Each hydraulic cylinder for a log splitter has two hose connections, which makes 10,000 a year. The part stands on a steel tube of 114.3 mm outside diameter, square to the tube's axis, and must join it tightly and for good. It takes a male 3/4-14 NPT fitting, which screws in by about 14 mm. Under it the tube has a 12 mm oil hole, whose centre lies 4 mm along the tube from the part's own axis, and nothing may cover that hole. Oil reaches 241 bar and pushes the fitting outward with about 13.5 kN. One end of the tube, which has a weld of its own, is as close as 31 mm to the part's axis. It lives outdoors.

A tight, permanent joint means a weld. That rules out free-cutting steel, so I turn the boss from S355 bar. A saddle of the tube's radius is then milled across its underside.

It stands 19.5 mm above the tube and is threaded right through. A fitting that goes in by 14 mm therefore stops clear of the tube, and the oil hole, which reaches 10 mm from the boss's axis, stays open inside the 26.7 mm thread. The thread is cut to gauge before welding.

Heat would spoil a thread close to the bead. The 32 mm body therefore spreads into a wide foot, turned to 46 mm before the saddle is cut, and the weld runs round its edge.

The body's wall is thin, 2.7 mm outside the thread. Oil alone loads it to 24.1 × (32² + 26.67²) / (32² − 26.67²) = 134 MPa. A taper fitting adds to that, so it must not be over-tightened.

The part in OpenSCAD (millimetres):

```openscad
// Port boss.

$fn = 96;

BARREL_D = 114.3;
NPT_D = 26.67;
BOSS_D = 32;
BOSS_H = 19.5;
BOSS_EDGE = 1;
FOOT_D = 46;
FOOT_H = 5.5;  // above the barrel's crown
FOOT_DROP = 5.5;  // below it, before the saddle is cut
FOOT_R = 12.5;
FOOT_STEPS = 24;

r = BOSS_D / 2;
thread = NPT_D / 2;

// Points of the convex foot arc, from the boss wall down to the rim
function foot_arc() =
    let (
        start = [r, FOOT_H],
        end = [FOOT_D / 2, -FOOT_DROP],
        chord = end - start,
        len = norm(chord),
        inward = [chord.y, -chord.x] / len,
        centre = (start + end) / 2 + inward * sqrt(pow(FOOT_R, 2) - pow(len / 2, 2)),
        a0 = atan2(start.y - centre.y, start.x - centre.x),
        a1 = atan2(end.y - centre.y, end.x - centre.x)
    )
    [for (i = [0 : FOOT_STEPS])
        let (a = a0 + (a1 - a0) * i / FOOT_STEPS)
        centre + FOOT_R * [cos(a), sin(a)]];

module boss() {
    rotate_extrude()
        polygon(concat(foot_arc(), [
            [thread, -FOOT_DROP],
            [thread, BOSS_H],
            [r - BOSS_EDGE, BOSS_H],
            [r, BOSS_H - BOSS_EDGE]
        ]));
}

module saddle() {
    translate([0, 0, -BARREL_D / 2])
        rotate([0, 90, 0])
            cylinder(h = 2 * FOOT_D, d = BARREL_D, center = true, $fn = 360);
}

difference() {
    boss();
    saddle();
}
```
